A drain pipe leads from the floor of a wet pump bay down through a boat's dry bridge. This part joins the pipe's top end to that floor and keeps the bridge dry.

Datum: the floor's top face, on the pipe's axis.

- Floor: formed ASA, 3 mm thick on average, with a hole of 36.5 mm. The part is fitted from below while the deck is still loose.
- Pipe: 32 mm outside, its tip tapered to 31 mm. It is pushed up later, unseen, and may arrive 1.5 mm off centre. It stops 2 mm below the datum.
- The joint with the pipe is bonded and needs about 14 mm of overlap.
- All water must run off the floor, so nothing may stand proud of it.
- Snag loads on the pipe go into the hull below, not into this part.
- Fresh water without pressure, 0 to 45 °C; 100 a year.

The pipe arrives blind, so the mouth has to find it. The bore is 32.3 mm and opens to 34.3 mm at the bottom. With the pipe's tip at 31 mm, that catches an error of 1.65 mm, more than the 1.5 mm allowed. The socket reaches 16 mm below the datum, which gives the 14 mm of overlap.

A spigot of 36.2 mm fits the floor's hole with 0.15 mm all round for adhesive. In a floor of average thickness it ends 0.3 mm below the top, so it dams no water. Where the floor is thinner than 2.7 mm, it must be trimmed flush. Under the floor a flange of 54.2 mm diameter and 2.5 mm thickness gives a bonded ring 9 mm wide.

At 100 a year I print it in PA12 powder, which needs no mould. It stands upright in the build, so that the bore stays round. The wall between bore and spigot is just under 2 mm, enough where there is no pressure and no snag load.

CAD program (CadQuery, mm):

```python
"""Trunk socket."""

import cadquery as cq

WALL = 3  # the floor's mean; the moulding runs from 1.5 in its deepest corners to 4
BOND = 0.15  # adhesive gap round the pipe, round the spigot, and between flange and floor
LAP = WALL + BOND
TRUNK_D = 32
PIPE_WALL = 2
PIPE_LAND = 11
PIPE_FLANGE = 2.5
PIPE_SEAT = 14
PIPE_SHORT = 2
LEAD_IN = 1


def socket_hole(d):
    """The hole in a floor for the spigot of a pipe's socket."""
    return d + 2 * PIPE_WALL + 0.5


d = TRUNK_D

bore, outer, under, low = d / 2 + BOND, socket_hole(d) / 2 - BOND, -LAP, -PIPE_SHORT - PIPE_SEAT
socket = (
    cq.Workplane("XZ")
    .polyline([(bore + LEAD_IN, low), (outer, low), (outer, under - PIPE_FLANGE), (outer + PIPE_LAND - 2, under - PIPE_FLANGE),
               (outer + PIPE_LAND - 2, under), (outer, under), (outer, -0.3), (bore, -0.3), (bore, low + 2 * LEAD_IN)])
    .close()
    .revolve(360, (0, 0), (0, 1))
)

result = socket
```
